Between the printed hull of a small underwater-capable robot and its lid runs a flat joint that must hold out 1 m of water and be opened for service. The joint is 156 x 220 mm outside, and the hull's opening is 136 x 200 with 4 mm corners. The lid lands on fourteen round stops, 6 mm across and 3.4 mm high, each with an M3 screw through it. From the centre they lie at x ±73.5 with y 0, ±52.75 and ±105.5, and at x ±24.5 with y ±105.5. Both faces are sintered and painted, so they are not quite flat. One seal per robot makes 100 a year.

Sintered faces wander by tenths of a millimetre, and screws in nylon can't pull hard. A solid rubber sheet would need too much force to follow the faces, so I take closed-cell silicone sponge, which is soft and doesn't soak up water.

The sheet is 5 mm thick. The stops hold the joint at 3.4 mm, which squeezes it by 1.6 mm, or 32 %. That leaves travel for uneven faces, and overtightened screws can't crush it.

The ring covers the full 10 mm land. Each stop passes through a 6 mm hole centred 4.5 mm from the outer edge. This leaves 2.5 mm of unbroken sponge on the inside, so water that creeps along a screw still meets the seal. The outline is flat and has one thickness, so a laser cuts it in one piece without a die, and there are no glued corners to leak.

The model, in CadQuery:

```python
"""Deck gasket."""

import cadquery as cq

HULL_W = 156
DECK_L = 220
RIM_W = 10
GASKET_T, STOP_D = 5, 6  # sponge, squeezed 32 % when the deck lands on its stops
DECK_SCREW_IN = 4.5
DECK_SCREW_X, DECK_SCREW_Y = HULL_W / 2 - DECK_SCREW_IN, DECK_L / 2 - DECK_SCREW_IN
DECK_SCREWS = [(s * DECK_SCREW_X, k * DECK_SCREW_Y / 2) for s in (1, -1) for k in range(-2, 3)] + [(s * DECK_SCREW_X / 3, e * DECK_SCREW_Y) for s in (1, -1) for e in (1, -1)]

opening = (
    cq.Workplane("XY")
    .rect(HULL_W - 2 * RIM_W, DECK_L - 2 * RIM_W)
    .extrude(GASKET_T)
    .edges("|Z")
    .fillet(4)
)

result = (
    cq.Workplane("XY")
    .rect(HULL_W, DECK_L)
    .extrude(GASKET_T)
    .edges("|Z")
    .fillet(1)
    .cut(opening)
    .cut(cq.Workplane("XY").pushPoints(DECK_SCREWS).circle(STOP_D / 2).extrude(GASKET_T))
)
```
